Bearing for the shaft of a swinging weight, one at each end, 300 a year in all.

The shaft's journal is 19.92 mm and turns 68° back and forth, in about 0.1 s, perhaps a thousand times in its life with long rests between. The bearing sits in a 25 mm bored hole in an 8 mm steel plate and must not stand out beyond the plate's outer face. On the inner side, the shaft's shoulder (25 mm diameter) stops 3 mm from the plate; the bearing should also locate the shaft endways with a little play.

For a moment the radial load reaches 5 kN. Grease is put in at assembly and may not be renewed for years. The room is dry and up to 40 °C.

Short swings and long rests do not suit a rolling bearing, whose balls would stand on the same spots. A plain greased bush copes, and phosphor bronze still runs when the grease is thin.

The flange is 2.8 mm thick and 32 mm across. It leaves 0.2 mm to the shaft's shoulder and gives it a bronze face to run against. The barrel is 8 mm long, flush with the plate's outer face.

With the 20 mm bore running through flange and barrel, the bearing is 10.8 mm long. The load then presses with 5000 / (20 × 10.8) = 23 MPa, modest for this bronze at slow speed.

The barrel is 25.04 mm for a 25 mm hole, so it presses in and stays. Its last 0.8 mm tapers to start it straight. Seat, flange and bore are turned in one chucking to keep them true to each other; the thrust face follows in a second.

The model, in CadQuery:

```python
"""Bush."""

import cadquery as cq

JOURNAL_D = 20
BUSH_D = 25
BUSH_FLANGE = 2.8

bore, seat = JOURNAL_D / 2, BUSH_D / 2 + 0.02

# corners (radius, z), revolved about z
result = (
    cq.Workplane("XZ")
    .polyline([
        (bore, -BUSH_FLANGE),
        (16, -BUSH_FLANGE),
        (16, 0),
        (seat, 0),
        (seat, 7.2),
        (seat - 0.4, 8),
        (bore, 8),
    ])
    .close()
    .revolve(360, (0, 0), (0, 1))
)
```
